This part keeps the six leaves of a mangle's pressure spring in line at their middle, so that they cannot fan out sideways as the spring flexes.

- The stack is 40 mm wide and 30 mm high. Its long edges are rounded to 2 mm, and it is flat for 16 mm each side of the centre before it curves away.
- An 8 mm rivet goes down through the centre of the stack. Its head, 16 mm across and 5 mm high, must sit directly on the top leaf, because a screw presses on it with up to 4.2 kN.
- The rivet's lower end is closed to a 12 mm countersunk head and can hold this part too.
- It goes on after the leaves are stacked.
- Damp room, no maintenance.
- Yearly need: 400.

With the rivet head resting on the top leaf, the screw's 4.2 kN bypasses the band, which only has to hold the leaves sideways. Soft DC01 strip, 3 mm thick, does that and folds cold around the stack. The inner bend radius is 2 mm, to match the leaves' edges.

It is 30 mm wide because the flat of the stack is 32 mm long; a wider band would ride on the curve. The top has a 16.2 mm hole that lets the rivet head through.

A closed ring that fits tightly could not slide along the curved stack, and a weld would heat the tempered leaves. So the strip starts as a U, drops over the stack, and its two legs are folded under. They lap, each running 12 mm past the centre, and the rivet passes through both. The outer leg's hole is countersunk to 12 mm, so closing the rivet also locks the band.

Bare DC01 would rust in the damp room. The U is therefore painted all over before it goes on, and the folds and the rivet's closed end are touched up afterwards, since folding cracks the paint.

The model, in FreeCAD:

```python
"""Spring band. Its legs are closed under the leaves after fitting."""

import FreeCAD as App
import Part
from FreeCAD import Vector

LEAF_W = 40
LEAF_T = 5
LEAF_EDGE = 2
LEAVES = 6
PACK = LEAVES * LEAF_T
BAND_W, BAND_T = 30, 3
BAND_LAP, BAND_GAP = 12, 0.1  # the band's ends lap under the leaves, and the centre rivet goes through both
BAND_R = LEAF_EDGE + BAND_T / 2
BAND_Y = (LEAF_W + BAND_T) / 2
BAND_Z = PACK + BAND_T / 2
BAND_LOWS = (-BAND_T / 2, -1.5 * BAND_T - BAND_GAP)
CENTRE_D = 8
CENTRE_HEAD = 16
CENTRE_TAIL = 12
CENTRE_PLAY = 0.2

points = [
    Vector(0, BAND_LAP, BAND_LOWS[0]),
    Vector(0, -BAND_Y, BAND_LOWS[0]),
    Vector(0, -BAND_Y, BAND_Z),
    Vector(0, BAND_Y, BAND_Z),
    Vector(0, BAND_Y, BAND_LOWS[1]),
    Vector(0, -BAND_LAP, BAND_LOWS[1]),
]

# Straight runs, with a bend of BAND_R at each corner
edges = []
last = points[0]
for before, corner, after in zip(points, points[1:], points[2:]):
    start = corner + (before - corner).normalize() * BAND_R
    end = corner + (after - corner).normalize() * BAND_R
    centre = start + end - corner
    middle = centre + (corner - centre).normalize() * BAND_R
    edges.append(Part.LineSegment(last, start).toShape())
    edges.append(Part.Arc(start, middle, end).toShape())
    last = end
edges.append(Part.LineSegment(last, points[-1]).toShape())
path = Part.Wire(edges)

x = BAND_W / 2
low, high = BAND_LOWS[0] - BAND_T / 2, BAND_LOWS[0] + BAND_T / 2
profile = Part.makePolygon([
    Vector(-x, BAND_LAP, low),
    Vector(x, BAND_LAP, low),
    Vector(x, BAND_LAP, high),
    Vector(-x, BAND_LAP, high),
    Vector(-x, BAND_LAP, low),
])
band = path.makePipeShell([profile], True, False, 1)

# For the centre rivet, from the band's outside upward through both laps
bottom = Vector(0, 0, BAND_LOWS[1] - BAND_T / 2)
band = band.cut(Part.makeCylinder((CENTRE_D + CENTRE_PLAY) / 2, 2 * BAND_T + BAND_GAP, bottom))
band = band.cut(Part.makeCone(CENTRE_TAIL / 2, 0, CENTRE_TAIL / 2, bottom))

band = band.cut(Part.makeCylinder((CENTRE_HEAD + CENTRE_PLAY) / 2, BAND_T, Vector(0, 0, PACK)))

result = band.removeSplitter()
Part.show(result)
```
